A suction pool cleaner stands on a round foot. This part surrounds the foot, so that suction holds the head to the floor while it wanders. Heights are from the floor, radii from the foot's vertical axis.

- It turns freely in a groove of 52 mm radius, between heights 8.6 and 12.1 mm. The flange below the groove has 59 mm radius, the bead above it 54.5 mm.
- The owner fits and removes it by hand, over the flange.
- It must follow coves and steps, and lift over 8 mm stones.
- Suction must not glue it to the floor: water has to reach its underside at all times.
- Its rim should ride up obstacles from any side.
- Room: 480 mm across; 40 mm high beyond 80 mm radius.
- Chlorinated water, full sun, constant rubbing.
- 20,000 a year.

It must stretch, bend and rub, which points to TPU, injection moulded. The bore is 105 mm, so passing the 118 mm flange stretches it by 12 %. The hub is 3 mm thick in a 3.5 mm groove and turns loosely.

From the hub a 2.6 mm skin slopes down to the floor at 168 mm radius. Its edge is cut into 48 tongues, which bend one by one over steps. Every second tongue carries a fin, 3 mm thick at the foot and 2 mm at the top, whose round tip reaches 210 mm radius and meets obstacles first.

Fifty-four holes of 6 mm, in six groups, feed water to the underside. Suction would draw them onto the floor, so 24 ribs, 2 mm high, stand under the skin in line with the fins. Low lands, 0.35 mm high, stiffen the skin between the groups.

CAD program (build123d, mm):

```python
"""Disc."""

import functools
import math
from build123d import *

DISC_WALL = 2.6
DISC_BORE_R, HUB_R, HUB_Z0, HUB_Z1 = 52.5, 62, 8.8, 11.8
DOME_Z, SHOULDER_R, SHOULDER_Z, DOME_R = 10.9, 157, 4, 168  # the disc falls from the hub to a shoulder, and from there to the floor
SKID_R, SKID_H, SKID_T = (72, 84), 2, 1.5  # a rib under each fin's line keeps the holes off the floor under suction: its ramp, height and thickness
TONGUES, TONGUE_R, TONGUE_TIP, NOTCH_R, NOTCH_FILLET = 48, 189, 9, 155, 3
FINS, FIN_ROOT_R, FIN_TIP, FIN_TIP_R, FIN_BELLY = 24, 156, (205.6, 23), 4.4, 100
FIN_FOOT, FIN_THICK = (TONGUE_R - 0.4, 0.5), (3, 2)
HOLE_D, HOLE_GROUPS, HOLE_FAN, HOLE_RADII, HOLE_STAGGER = 6, 6, 15, (100, 126, 152), 7
HOLE_PHASE = 7.5
LAND_R, LAND_ARC, LAND_H = (67, SHOULDER_R - 2), 7, 0.35  # stiffening lands between the groups of holes
SOLE_R = 59


def polar(r, angle, centre=(0, 0)):
    return centre[0] + r * math.cos(math.radians(angle)), centre[1] + r * math.sin(math.radians(angle))


def outline(points, plane=Plane.XZ):
    """A sketch through the points; a third number rounds that corner."""
    with BuildSketch() as sketch:
        corners = [p[:2] for p in points]
        turn = sum(a[0] * b[1] - a[1] * b[0] for a, b in zip(corners, corners[1:] + corners[:1]))
        Polygon(*(corners if turn > 0 else corners[::-1]), align=None)
        for p in points:
            if len(p) > 2:
                fillet(sketch.vertices().sort_by_distance((*p[:2], 0))[0], p[2])
    return plane * sketch.sketch


def dome(r):
    """Height of the disc's top between hub and shoulder."""
    return DOME_Z + (SHOULDER_Z - DOME_Z) * (r - HUB_R - 1) / (SHOULDER_R - HUB_R - 1)


def fin_outline(inset=0.0):
    """Root, two ends of the round tip, and foot of a fin."""
    return (FIN_ROOT_R, dome(FIN_ROOT_R) + 0.2), polar(FIN_TIP_R - inset, 118, FIN_TIP), polar(FIN_TIP_R - inset, -30, FIN_TIP), (FIN_FOOT[0] - inset, FIN_FOOT[1] + inset)


@functools.cache
def make_disc():
    skin = [(HUB_R + 1, DOME_Z), (SHOULDER_R, SHOULDER_Z), (DOME_R, DISC_WALL)]
    with BuildPart() as fin:
        root, top, nose, foot = fin_outline()
        with BuildSketch(Plane.XZ):
            with BuildLine():
                Polyline(foot, (DOME_R, FIN_FOOT[1]), (FIN_ROOT_R, DISC_WALL), root, top)
                ThreePointArc(top, polar(FIN_TIP_R, 45, FIN_TIP), nose)
                RadiusArc(nose, foot, FIN_BELLY)
            make_face()
        extrude(amount=FIN_THICK[0], both=True)
        height = FIN_TIP[1] + FIN_TIP_R + 1
        extrude(outline([(-FIN_THICK[0] / 2, 0), (FIN_THICK[0] / 2, 0), (FIN_THICK[1] / 2, height), (-FIN_THICK[1] / 2, height)], Plane.YZ), 2 * TONGUE_R, mode=Mode.INTERSECT)
    with BuildPart() as skid:
        start, full = SKID_R
        floor_r = HUB_R + 1 + (SHOULDER_R - HUB_R - 1) * (DOME_Z - DISC_WALL - SKID_H) / (DOME_Z - SHOULDER_Z)  # where the rib meets the floor
        extrude(outline([(start, dome(start) - DISC_WALL + 0.2), (full, dome(full) - DISC_WALL - SKID_H), (floor_r, 0), (DOME_R + 1, 0), (DOME_R + 1, 1), (SHOULDER_R, SHOULDER_Z - 1), (start, dome(start) - 1)]), SKID_T / 2, both=True)
    with BuildSketch() as scallops:
        pitch, side = 360 / TONGUES, math.degrees(TONGUE_TIP / 2 / TONGUE_R)
        Polygon(*[polar(r, k * pitch + a) for k in range(TONGUES) for r, a in ((TONGUE_R, -side), (TONGUE_R, side), (NOTCH_R, pitch / 2))], align=None)
        fillet([v for v in scallops.vertices() if math.hypot(v.X, v.Y) < NOTCH_R + 1], NOTCH_FILLET)
        fillet([v for v in scallops.vertices() if math.hypot(v.X, v.Y) > TONGUE_R - 1], 3)
    with BuildPart() as disc:
        revolve(outline([(DISC_BORE_R, HUB_Z0, 0.8), (DISC_BORE_R, HUB_Z1, 0.8), (HUB_R, HUB_Z1, 1), *skin, (TONGUE_R + 1, DISC_WALL), (TONGUE_R + 1, 0),
                         *[(r, z - DISC_WALL) for r, z in reversed(skin)], (SOLE_R + 1, HUB_Z0)]), Axis.Z)
        extrude(scallops.sketch, HUB_Z1 + 1, both=True, mode=Mode.INTERSECT)
        land = [(r, dome(r) + h) for r, h in ((LAND_R[0], -1), (LAND_R[0], LAND_H), (LAND_R[1], LAND_H), (LAND_R[1], -1))]
        for k in range(HOLE_GROUPS):
            revolve(outline(land, Plane.XZ.rotated((0, 0, HOLE_PHASE - LAND_ARC / 2 + k * 360 / HOLE_GROUPS))), Axis.Z, LAND_ARC)
        with PolarLocations(0, FINS):
            add(fin.part)
            add(skid.part)
        with BuildSketch():
            for column in (-1, 0, 1):
                for r in HOLE_RADII:
                    with PolarLocations(r - HOLE_STAGGER * (column == 0), HOLE_GROUPS, HOLE_PHASE + 180 / HOLE_GROUPS + column * HOLE_FAN):
                        Circle(HOLE_D / 2)
        extrude(amount=HUB_Z1, mode=Mode.SUBTRACT)
    return disc.part


result = make_disc()
```
